Each arm of our spraying quadcopter is held at its root between two flat plates. Please design the piece that grips it. Two identical pieces, one above and one below, close round the tube.

Datum: the tube's inner end, on its axis, x outward. The tube is 40 mm in diameter with a 1.2 mm wall. The plates' inner faces lie 25 mm above and below the axis. Four M4 bolts pass through both plates at x = 8 and 42, 26 mm to each side. A vertical 6 mm dowel passes through plates and tube at x = 25, and must locate the tube exactly. A rubber seal begins at x = 64.

The rotor pulls up with 190 N at x = 622 and twists the arm about the vertical with up to 7.5 N m. The inside of the body is dry. We need 9,600 a year.

The pull makes a moment, so the clamp needs length along the tube and stiff paths to the plates. At the bolts, 34 mm apart, the outer pair takes 190 × 614 / 34 = 3.4 kN, or 1.7 kN per bolt.

At 9,600 a year I die-cast it in A380. A 3 mm half-barrel, 56 mm long, wraps the tube. Four bolt bosses and two 4 mm cross ribs rise from it to the plate, so the load goes straight into the bolted places. Each half stops 0.4 mm short of the axis. The 0.8 mm gap lets the bolts squeeze the tube before the halves meet.

The bolt holes are cored with taper and left as cast, since they only need clearance. The dowel's hole is cored small in its own 13 mm boss and reamed to 6 mm in a jig, because it sets the arm's position. Outer faces have 1.5° of draft. Tumbling takes off the flash.

The part in CadQuery (millimetres):

```python
"""Arm clamp. One half of the saddle that holds an arm between the plates; the bolts press it onto the tube, and the split stays open."""

import math
import cadquery as cq

TUBE_D = 40
DRAFT = 1.5
CLAMP_HALF, CLAMP_LENGTH, CLAMP_WALL, SPLIT = 25, 56, 3, 0.4
CLAMP_BOLTS = [(8, 26), (8, -26), (42, 26), (42, -26)]  # from the tube's end
CLAMP_PIN_X = 25
CLAMP_PIN_D = 6


def tan(degrees):
    return math.tan(math.radians(degrees))


def cones(points, z, d, end_d, height):
    """Round tapered bosses or holes, standing on level z."""
    cone = cq.Solid.makeCone(d / 2, end_d / 2, height)
    return cq.Workplane("XY", origin=(0, 0, z)).pushPoints(points).eachpoint(cone)


height = CLAMP_HALF - SPLIT

saddle = cq.Workplane("YZ").circle(TUBE_D / 2 + CLAMP_WALL).extrude(CLAMP_LENGTH)
envelope = (
    cq.Workplane("XY", origin=(CLAMP_LENGTH / 2, 0, SPLIT))
    .rect(CLAMP_LENGTH, 2 * TUBE_D)
    .extrude(CLAMP_HALF, taper=DRAFT)
)
bolt_bosses = cones(CLAMP_BOLTS, SPLIT, 10.4, 10.4 - 2 * height * tan(DRAFT), height)
pin_boss = cones([(CLAMP_PIN_X, 0)], TUBE_D / 2, 13.3, 13, CLAMP_HALF - TUBE_D / 2)

clamp = saddle.intersect(envelope).union(bolt_bosses).union(pin_boss)
for x, y in CLAMP_BOLTS[::2]:
    rib = cq.Workplane("XY", origin=(x, 0, SPLIT)).rect(4, 2 * y).extrude(height, taper=DRAFT)
    clamp = clamp.union(rib)

tube = cq.Workplane("YZ", origin=(-1, 0, 0)).circle(TUBE_D / 2).extrude(CLAMP_LENGTH + 2)
bolt_holes = cones(CLAMP_BOLTS, 0, 4.5 + 2 * CLAMP_HALF * tan(1.2), 4.5, CLAMP_HALF)
pin_hole = cq.Workplane("XY", origin=(CLAMP_PIN_X, 0, CLAMP_HALF)).circle(CLAMP_PIN_D / 2).extrude(-8)

result = clamp.cut(tube).cut(bolt_holes).cut(pin_hole)
```
